20,000 of these a year carry the jaws of an air gripper. Datum: centre of the guide's seat; x forward, z along the travel, gripper closed.
- Guide: a channel 12 mm wide with its floor at x = 4.8 and its front at 9.5. The finger may fill z = 1 to 19, then moves 5 mm outward.
- It runs on two rows of six 2.5 mm balls at x = 7.3, y = ±5.5.
- Plates that shut the balls in are pinned to both ends, each by three 1 mm pins that reach 2.25 mm in: two at x = 6.8, y = ±2.25 and one at x = 9.8, y = 0.
- Drive: a lever's 4.97 mm ball tip at z = 10.5, its centre between x = 7.0 and 7.24, its end reaching x = 9.6.
- Jaw: inner face at z = 8.15; M4 screws along z at x = 18 and 27, y = 0; fingertip at x = 32.
- Loads: 114 N along z at x = 31.5; 147 N end-on at the tip.
- Humid storage.

The balls decide the material. The jaw load acts 24.2 mm ahead of the tracks and puts 79 N on the end ball, and the end-on push adds about 28 N, so the finger is 420 stainless at 55 HRC. It is investment cast, drilled and tapped, then hardened and ground on post, socket and tracks.

The base takes the full 18 mm allowed. The balls make a row 15 mm long, which leaves 3 mm for the 2.5 mm that they roll. The base is 10 mm wide, 1 mm clear of the channel on each side, and stands 2 mm ahead of the guide so that jaws pass over it.

The post is 8 mm thick and 10 mm wide. Its weakest section is at the inner screw hole: 114 × 13.5 / 64 = 24 MPa. The thickness therefore serves the M4 threads, which run right through it.

A reamed 5 mm socket takes the lever's tip with 0.03 mm of play. Each end face has three 1 mm holes for the plate's pins.

The part in CadQuery (millimetres):

```python
"""Finger. The origin is the brief's datum, but x runs rearward here: the brief's x = 32 is x = -32."""

import math
import cadquery as cq

STROKE = 5  # of the piston, and of each finger
CLOSED_GAP = 16.3
LEAD_IN = 0.3
EDGE_BREAK = 0.2
ROOT_R = 0.5  # inside corners of hardened pieces
DRILL_POINT = 140
REAM_STOCK = 0.2  # on the diameter
REAM_RUN_OUT = 1
SHAFT_Z = 13
BALL_D = 2.5
TRACK_X, TRACK_Y = -7.3, 5.5  # the line of the balls' centres
ARCH_R, CONTACT_ANGLE = 1.35, 45  # gothic-arch tracks: each ball bears at four points
TRACK_LEAD = 0.4  # leads the balls in at each end of a track
POST_W, POST_T, TIP_X, FINGER_EDGE = 10, 8, -32, 0.4
POST_Z = (CLOSED_GAP + POST_T) / 2
BASE_BACK_X, BASE_FRONT_X, BASE_L, BASE_Z = -5.1, -11.5, 18, 10
JAW_THREAD, JAW_HOLE_END, JAW_HOLE_PITCH = 4, 5, 9
SOCKET_D, SOCKET_DEPTH = 5, 4.2
SOCKET_Z = SHAFT_Z - STROKE / 2
PIN_SPOTS = [(-6.8, -2.25), (-6.8, 2.25), (-9.8, 0)]
PIN_D = 1
PIN_HOLE_DEPTH = 3
BOTH = (1, -1)
JAW_SPOTS = [(TIP_X + JAW_HOLE_END + k * JAW_HOLE_PITCH, 0) for k in range(2)]  # x, y


def point_length(d):
    return d / 2 / math.tan(math.radians(DRILL_POINT / 2))


def ream_drill(d):
    return round(d - REAM_STOCK, 1)


def mouths(body, origin, outward, points):
    """Places for holes in a face that looks along outward."""
    plane = cq.Plane(origin=origin, normal=outward, xDir=(0, 1, 0) if outward[0] else (1, 0, 0))
    return body.copyWorkplane(cq.Workplane(plane)).pushPoints(points)


def cut_holes(places, profile):
    """Cut a round hole at each place; the profile is (radius, height) from the mouth down."""
    tool = cq.Workplane("XZ").polyline([(0, 0)] + profile).close().revolve(360, (0, 0), (0, 1)).val()
    return places.cutEach(lambda loc: tool.moved(loc), True)


def spot_hole(d):
    return [(d / 2, 0), (0, -d / 2)]


def chamfered_hole(d, depth):
    return [(d / 2 + LEAD_IN, 0), (d / 2, -LEAD_IN), (d / 2, -depth)]


def drilled_hole(d, depth):
    return chamfered_hole(d, depth) + [(0, -depth - point_length(d))]


def reamed_hole(d, depth):
    drill, end = ream_drill(d), depth + REAM_RUN_OUT
    return chamfered_hole(d, depth) + [(drill / 2, -depth), (drill / 2, -end), (0, -end - point_length(drill))]


def arch_centre(side, flank):
    """Centre of one flank's arc, in the track on that side."""
    shift, angle = ARCH_R - BALL_D / 2, math.radians(CONTACT_ANGLE)
    return TRACK_X - flank * shift * math.sin(angle), side * (TRACK_Y + shift * math.cos(angle))


def track(side):
    flanks = [
        cq.Workplane("XY", origin=(0, 0, BASE_Z - BASE_L / 2))
        .center(*arch_centre(side, flank))
        .circle(ARCH_R)
        .extrude(BASE_L)
        for flank in BOTH
    ]
    return flanks[0].intersect(flanks[1])


def finger_blank():
    """The finger without its drilled holes."""
    post = cq.Workplane("XY", origin=(TIP_X, 0, POST_Z)).box(
        BASE_FRONT_X - TIP_X, POST_W, POST_T, centered=(False, True, True)
    )
    blank = (
        cq.Workplane("XY", origin=(BASE_FRONT_X, 0, BASE_Z))
        .box(BASE_BACK_X - BASE_FRONT_X, POST_W, BASE_L, centered=(False, True, True))
        .union(post)
        .edges("|Y")
        .edges(
            cq.selectors.BoxSelector(
                (BASE_FRONT_X - 0.1, -POST_W, POST_Z - POST_T / 2 - 0.1),
                (BASE_FRONT_X + 0.1, POST_W, POST_Z + POST_T / 2 + 0.1),
            )
        )
        .fillet(ROOT_R)
        .edges()
        .filter(
            lambda e: e.Center().x < BASE_FRONT_X + ROOT_R
            and abs(e.Center().z - BASE_Z) < BASE_L / 2 - ROOT_R
        )
        .fillet(FINGER_EDGE)
    )
    for side in BOTH:
        blank = blank.cut(track(side))
    return blank


finger = finger_blank()
for side in BOTH:
    base_end = (0, 0, BASE_Z + side * BASE_L / 2)
    outward = (0, 0, side)
    finger = cut_holes(
        mouths(finger, base_end, outward, [(TRACK_X, TRACK_Y), (TRACK_X, -TRACK_Y)]),
        spot_hole(BALL_D + 2 * TRACK_LEAD),
    )
    finger = mouths(finger, (0, 0, POST_Z + side * POST_T / 2), outward, JAW_SPOTS).cskHole(
        JAW_THREAD, JAW_THREAD + 2 * EDGE_BREAK, 90, depth=POST_T / 2
    )
    finger = cut_holes(mouths(finger, base_end, outward, PIN_SPOTS), drilled_hole(PIN_D, PIN_HOLE_DEPTH))
finger = cut_holes(
    mouths(finger, (BASE_BACK_X, 0, SOCKET_Z), (1, 0, 0), [(0, 0)]),
    reamed_hole(SOCKET_D, SOCKET_DEPTH),
)

result = finger
```
